This closes the bottom of a pool cleaner's dry motor housing, carries the control board and stands on the machine's tub. Take the housing's lower rim as zero and its axis as centre. The rim is 103.7 mm across, with a seat 100 mm wide and 3.2 deep for an O-ring of 2.5 mm cord, and a 96.3 mm bore above that. Its screw bosses are at (±32, ±49.5). Four tub posts end 2.5 mm below zero at (±42, ±47); the machine's side frames centre the housing, with spigots round its drive shafts, so these must allow some play. The board is 88 mm across, with its underside 8.5 mm up and holes at (±27, ±27). At 5 m depth the water presses with 0.5 bar. 20,000 a year.

Water pushes this cover onto its seat with about 0.05 x 7,240 = 360 N, so the four screws only have to hold it in air. The plate must stay flat enough for the seal and the board.

I mould it in 30 % glass-filled polypropylene, which is stiff and takes up hardly any water. The plate is 2.5 mm thick, to match the posts. Unribbed, it would see 14 to 23 MPa, depending on how firmly its edge is held. A cross of ribs 3 mm high makes it about 30 % stiffer. It doesn't lower the peak stress: the water stretches the ribs' crests, which at the middle see some 16 MPa with the edge held firmly and 41 MPa with it free. The ring that rises from the plate holds the edge fairly firmly, so the stress stays in the lower half of that range, and the material breaks at about 70 MPa.

A ring 96 mm across rises into the bore with 0.15 mm a side. It leaves 2 mm for the 2.5 mm cord, a squeeze of 20 %, and its top is tapered to enter easily. Four bosses lift the board 8.5 mm; their screw holes are blind, so they can't leak. Four arms outside the seal take both sets of screws. The foot holes are 4.7 mm for 3.5 mm screws, which gives the play.

CAD program (CadQuery, mm):

```python
"""Motor cover. Shuts the housing from below, carries the board and stands on the tub. The housing's lower rim, the brief's zero, is at z = 36 here."""

import math
import cadquery as cq

wall = 2.5
corner_r, root_r = wall / 2, 0.8  # inside corners between walls, and the roots of ribs
clear_d = 3.9
boss_d = 7.5
bell_d = 104.5
bell_z = 36
cover_spigot_d = 96
bell_screws = [(x, y) for x in (-32, 32) for y in (-49.5, 49.5)]
foot_screws = [(x, y) for x in (-42, 42) for y in (-47, 47)]
board_z = 44.5
board_holes = [(-27, -27), (27, -27), (27, 27), (-27, 27)]
rib_t = 1.6


def slope(degrees):
    return math.tan(math.radians(degrees))


cover_z = bell_z - wall

# plate with four screw lugs
lug = (
    cq.Workplane("XY", origin=(0, 0, cover_z))
    .polyline([(20, 40), (38, 30), (47.5, 43), (47.5, 53), (20, 54.5)])
    .close()
    .extrude(wall)
)
for x, y, r in ((47.5, 43, 4), (47.5, 53, 5), (20, 54.5, 3)):
    lug = lug.edges(cq.selectors.NearestToPointSelector((x, y, cover_z + wall / 2))).fillet(r)
lugs = lug.mirror("YZ", union=True).mirror("XZ", union=True)
cover = cq.Workplane("XY", origin=(0, 0, cover_z)).circle(bell_d / 2).extrude(wall).union(lugs)

# spigot, with a lead-in outside and draft inside
spigot_r = cover_spigot_d / 2
bore_r = spigot_r - 2.3
spigot = (
    cq.Workplane("XZ")
    .polyline([
        (bore_r - 7.5 * slope(1), bell_z),
        (spigot_r, bell_z),
        (spigot_r, bell_z + 6),
        (spigot_r - 1.5 * slope(25), bell_z + 7.5),
        (bore_r, bell_z + 7.5),
    ])
    .close()
    .revolve(360, (0, 0, 0), (0, 1, 0))
)

# board bosses
bosses = (
    cq.Workplane("XY", origin=(0, 0, bell_z))
    .pushPoints(board_holes)
    .circle((boss_d - 0.5) / 2)
    .extrude(board_z - bell_z, taper=0.5)
)
cover = cover.union(spigot).union(bosses)


def is_inside_foot(edge):
    """Edges on the floor within the spigot: the feet of the bosses and of the spigot's inner wall."""
    start = edge.startPoint()
    return abs(edge.Center().z - bell_z) < 0.1 and math.hypot(start.x, start.y) < spigot_r - 1


cover = cover.edges().filter(is_inside_foot).fillet(corner_r)

# crossed ribs
rib_l = cover_spigot_d - 3
floor = cq.Workplane("XY", origin=(0, 0, bell_z))
cover = cover.union(floor.rect(rib_l, rib_t).extrude(3).union(floor.rect(rib_t, rib_l).extrude(3)))


def is_root(edge):
    """Edges where the ribs' sides meet floor, wall and each other, and the spigot's outer foot."""
    c = edge.Center()
    if not bell_z - 0.1 < c.z < bell_z + 2.9:
        return False
    on_rib = abs(min(abs(c.x), abs(c.y)) - rib_t / 2) < 1e-3
    return on_rib or (edge.geomType() == "CIRCLE" and abs(edge.radius() - spigot_r) < 1e-3)


cover = cover.edges().filter(is_root).fillet(root_r)

# screw holes
board_drill = (
    cq.Workplane("XY", origin=(0, 0, bell_z - 0.5))
    .pushPoints(board_holes)
    .circle(2.3 / 2)
    .extrude(board_z - bell_z + 0.5)
)
under = cq.Workplane("XY", origin=(0, 0, cover_z))
bell_drill = under.pushPoints(bell_screws).circle(clear_d / 2).extrude(wall)
foot_drill = under.pushPoints(foot_screws).circle(4.7 / 2).extrude(wall)  # wide, since the side frames place the unit

result = cover.cut(board_drill).cut(bell_drill).cut(foot_drill)
```
